- In the cap of an electric choke, a ceramic disc warms a bimetal spiral. This part holds the disc in its recess, leads its current away and passes its heat on.
- Disc: 16 mm across, 1.5 mm thick, 12 V, 10 W, up to 120 °C. A spring contact presses it against this part.
- Cap: phenolic, with a 16.5 mm round recess in a boss just over 20 mm across. Two posts, 7.4 mm across at their roots, stand 12.3 mm to either side of the centre, level with the boss.
- A 3 mm brass rivet comes through each post. One of them is the ground connection.
- The spiral's 5 mm brass post is joined to the centre with a 3.04 mm spigot, and carries about 30 Nmm.
- 30,000 a year.

Heat, current and a small torque all pass through this piece, so it has to conduct well and take silver solder. Brass C260 does both, and it matches the rivets and the post. At 10 W and 12 V the current is only 0.8 A, so 1 mm strip is ample and stays flat under the contact's pressure.

The shape is a 20 mm disc with an ear on either side. The disc covers the 16 mm heater fully and laps 1.75 mm onto the rim of its recess, so the heater can't fall out. The ears, of 3.5 mm radius, lie on the two posts of the cap and take the rivets. With two fixings the plate can't turn, and that holds the spiral's post against its torque.

All three holes are 3.1 mm: two for the rivets, and one in the centre that locates the post's spigot for silver soldering. There are no bends, so it is blanked in one stroke and tumbled. It is left unplated.

CAD program (CadQuery, mm):

```python
"""Heat plate."""

from math import asin, cos, sin
import cadquery as cq

RIVET_PITCH = 12.3
THICKNESS = 1
MIDDLE_R, END_R = 10, 3.5

# The straight sides touch the middle and end circles at this angle from the X axis
lean = asin((MIDDLE_R - END_R) / RIVET_PITCH)
middle_x, middle_y = MIDDLE_R * cos(lean), MIDDLE_R * sin(lean)
end_x, end_y = END_R * cos(lean), RIVET_PITCH + END_R * sin(lean)

result = (
    cq.Workplane("XY")
    .moveTo(end_x, -end_y)
    .lineTo(middle_x, -middle_y)
    .threePointArc((MIDDLE_R, 0), (middle_x, middle_y))
    .lineTo(end_x, end_y)
    .threePointArc((0, RIVET_PITCH + END_R), (-end_x, end_y))
    .lineTo(-middle_x, middle_y)
    .threePointArc((-MIDDLE_R, 0), (-middle_x, -middle_y))
    .lineTo(-end_x, -end_y)
    .threePointArc((0, -RIVET_PITCH - END_R), (end_x, -end_y))
    .close()
    .extrude(THICKNESS)
    .faces(">Z")
    .workplane(origin=(0, 0, THICKNESS))
    .pushPoints([(0, RIVET_PITCH), (0, 0), (0, -RIVET_PITCH)])
    .hole(3.1)
)
```
